- Job: carry two gripping pads below a sliding jaw and press them inwards on a round blank.
- Datum: the flat mounting face, 27 mm wide, and its top edge. Drops count down from that edge, distances inwards from the face.
- Mounting: two M6 screws at drop 13.3 and two 5 mm pins at drop 4.3, each pair 17.2 mm apart, all entered from outside.
- Pads: 12.7 mm square, 9.5 thick, each with an M5 thread in its back for a 16 mm screw that enters it by 5 mm. Centres at drops 47.7 and 60.4, toothed faces 25 mm inwards. They must be changeable from outside.
- Room: the gripper's housing reaches down to drop 27 from 12 mm inwards. The lowest point may be at drop 75.
- Load: 1.7 kN at the lower pad, in any horizontal direction.
- Coolant and knocks; 900 a year.

The pads sit inwards of the mounting face and below the housing, so the finger is an L. I mill it from 42CrMo4 bar, which stands knocks, and blacken it.

The upright is 12 mm thick and 27 mm wide. Its weakest section runs through the two 6.6 mm screw holes, where 13.8 mm of width remains. If the clamping helped nothing, the stress would be 1,700 × 47 / (13.8 × 12² / 6) = 241 MPa. A 4.5 mm radius eases the inner corner.

The foot starts at drop 34.5, clear of the housing, and reaches 21.5 mm inwards. A slot 12.8 mm wide and 6 mm deep keeps the pads from turning and leaves them 3.5 mm proud. Counterbores from outside bury the pad screws' heads and leave 11 mm of steel under them.

The foot is bevelled at 45° on top, beside the nose and along the sole. This leaves only 0.6 mm beside the slot at the very front. The heel slopes by 20°.

The part in CadQuery (millimetres):

```python
"""Finger. Heights count up from the sole, 67 mm below the top edge; x counts outwards from the mounting face."""

import math
import cadquery as cq

EDGE = 0.3
HOLE_PITCH, SCREW_DROP, PIN_DROP = 17.2, 13.3, 4.3  # drops count down from the finger's top
SCREW_HOLE = 6.6
PIN_D = 5
FINGER_W, FINGER_H, FINGER_T, FINGER_FILLET = 27, 67, 12, 4.5
FOOT_L, FOOT_H, FOOT_BEVEL, HEEL_H, HEEL_ANGLE = 21.5, 32.5, 6.5, 22, 20
PAD_W = 12.7
PAD_PROUD = 3.5
PAD_Z = 13
PAD_T, PAD_PLAY = 9.5, 0.1
PAD_BORE_D = 10.5
PAD_SCREW_L = 16
PAD_HOLE = 5.5
PAD_GRIP = 5
PAD_SEAT = PAD_T - PAD_PROUD - FOOT_L
PAD_SCREW_SEAT = PAD_SEAT - PAD_GRIP + PAD_SCREW_L
PAD_HEIGHTS = (PAD_Z - PAD_W / 2, PAD_Z + PAD_W / 2)
HOLE_YS = (-HOLE_PITCH / 2, HOLE_PITCH / 2)

heel = FINGER_T - HEEL_H * math.tan(math.radians(HEEL_ANGLE))
side, flat = FINGER_W / 2, FINGER_W / 2 - FOOT_BEVEL
finger = (
    cq.Workplane("XZ")
    .polyline([(0, FINGER_H), (0, FOOT_H), (FOOT_BEVEL - FOOT_L, FOOT_H), (-FOOT_L, FOOT_H - FOOT_BEVEL), (-FOOT_L, 0),
               (heel, 0), (FINGER_T, HEEL_H), (FINGER_T, FINGER_H)])
    .close()
    .extrude(side, both=True)
    .edges(cq.selectors.NearestToPointSelector((0, 0, FOOT_H)))
    .fillet(FINGER_FILLET)
    .edges("not |Y")
    .chamfer(EDGE)
)

# Bevels beside the nose and along the sole
nose_bevel = (
    cq.Workplane("XY")
    .polyline([(-FOOT_L, -flat), (FOOT_BEVEL - FOOT_L, -side), (-FOOT_L, -side)])
    .close()
    .extrude(FOOT_H)
)
sole_bevel = (
    cq.Workplane("YZ")
    .polyline([(flat, 0), (side, 0), (side, FOOT_BEVEL)])
    .close()
    .extrude(FOOT_L, both=True)
)
for bevel in (nose_bevel, sole_bevel):
    finger = finger.cut(bevel).cut(bevel.mirror("XZ"))

# Slot for the pads
slot = (
    cq.Workplane("XY")
    .box(PAD_T, PAD_W + PAD_PLAY, FOOT_H, centered=(False, True, False))
    .translate((PAD_SEAT - PAD_T, 0, 0))
)
finger = finger.cut(slot).copyWorkplane(cq.Workplane("YZ", origin=(FINGER_T, 0, 0)))

for d, drop in ((SCREW_HOLE, SCREW_DROP), (PIN_D, PIN_DROP)):
    finger = finger.pushPoints([(y, FINGER_H - drop) for y in HOLE_YS]).cskHole(d, d + 2 * EDGE, 90)
finger = finger.pushPoints([(0, z) for z in PAD_HEIGHTS]).cboreHole(PAD_HOLE, PAD_BORE_D, FINGER_T - PAD_SCREW_SEAT)

result = finger
```
